A drone's electronics sit under a printed shell that is screwed down onto a flat plate. This seal keeps spray and soot out of the tail bay. Datum: the middle of the tail's outer face; Y forward.

- The bay's inner faces lie at Y = 1.4 and 119.3 mm.
- Inside, the bay is about 39.5 mm wide at the tail, and widens to 49.2 mm from Y = 38 mm on.
- Two screw bosses, 7.4 mm in diameter, stand against the side walls at Y = 56 mm, 21.5 mm to each side of the centreline.
- A ledge 1.8 mm wide runs round inside the walls and the bosses, 1.35 mm above the plate.
- The wall itself lands on the plate, and only six small screws hold the whole shell.
- The shell is taken off for repairs.
- One per craft, 100 a year.

The wall lands on the plate, so it sets the squeeze, however hard the screws are tightened. That leaves me the thickness and the material. Foam 2 mm thick is pressed to 1.35 mm, about a third. Closed-cell foam takes that with little force, which suits a few small screws in a printed shell, and it doesn't soak up water.

The ring is 1.8 mm wide, to match the ledge. It follows the walls and turns inward round both bosses, so the screw holes lie outside the seal. It is one closed loop, with no joint to leak.

Such a narrow ring would be awkward to cut by hand. A laser cuts it flat from sheet with no die, which suits 100 a year. The foam is silicone, which is free of chlorine: neoprene and PVC give off hydrogen chloride under a laser. An adhesive face holds the ring while the shell comes down. The ring has no play to the walls and bosses: on the plate, wherever it was laid slightly too far out, the wall would trap it and no longer land on the plate. So it is stuck to the ledge, with the shell turned over, where the walls and bosses guide it. There it stands 0.65 mm proud of the wall, until the screws draw the shell down.

CAD program (CadQuery, mm):

```python
"""Tail gasket, of closed-cell silicone foam. Its upper face is adhesive, and sticks to the shell's ledge.
The origin lies 160 mm forward of the tail's outer face, on the ring's lower face, which the shell presses onto the plate."""

import math
import cadquery as cq

GASKET_T = 2
GASKET_W = 1.8
WALL = 1.4
TAIL_Y, TAIL_HALF, FLANK_FROM, BODY_HALF = -160, 21, -122, 26
BULKHEAD_Y = 39.3

SHELL_SCREWS, BOSS_D = [(21.5, -104), (-21.5, -104)], 7.4


def body_plug(inset):
    run, rise = BODY_HALF - TAIL_HALF, FLANK_FROM - TAIL_Y
    slant = math.hypot(run, rise)
    half = [
        (TAIL_HALF - inset * (slant - run) / rise, TAIL_Y + inset),
        (BODY_HALF - inset, FLANK_FROM + inset * (slant - rise) / run),
        (BODY_HALF - inset, -BULKHEAD_Y - inset),
    ]
    return (
        cq.Workplane("XY")
        .polyline(half + [(-x, y) for x, y in reversed(half)])
        .close()
        .extrude(GASKET_T)
        .edges("|Z")
        .edges(">>Y[1]")
        .fillet(40 - inset)
        .edges("|Z")
        .edges("<Y")
        .fillet(5 - inset)
    )


def bay_plug(inset):
    """What lies within a bay's walls, and clear of its screw bosses."""
    bosses = cq.Workplane("XY").pushPoints(SHELL_SCREWS).circle(BOSS_D / 2 + inset - WALL).extrude(GASKET_T)
    return body_plug(inset).cut(bosses)


# A gasket lies just inside the wall, which lands on the plate and so sets its squeeze.
result = bay_plug(WALL).cut(bay_plug(WALL + GASKET_W))
```
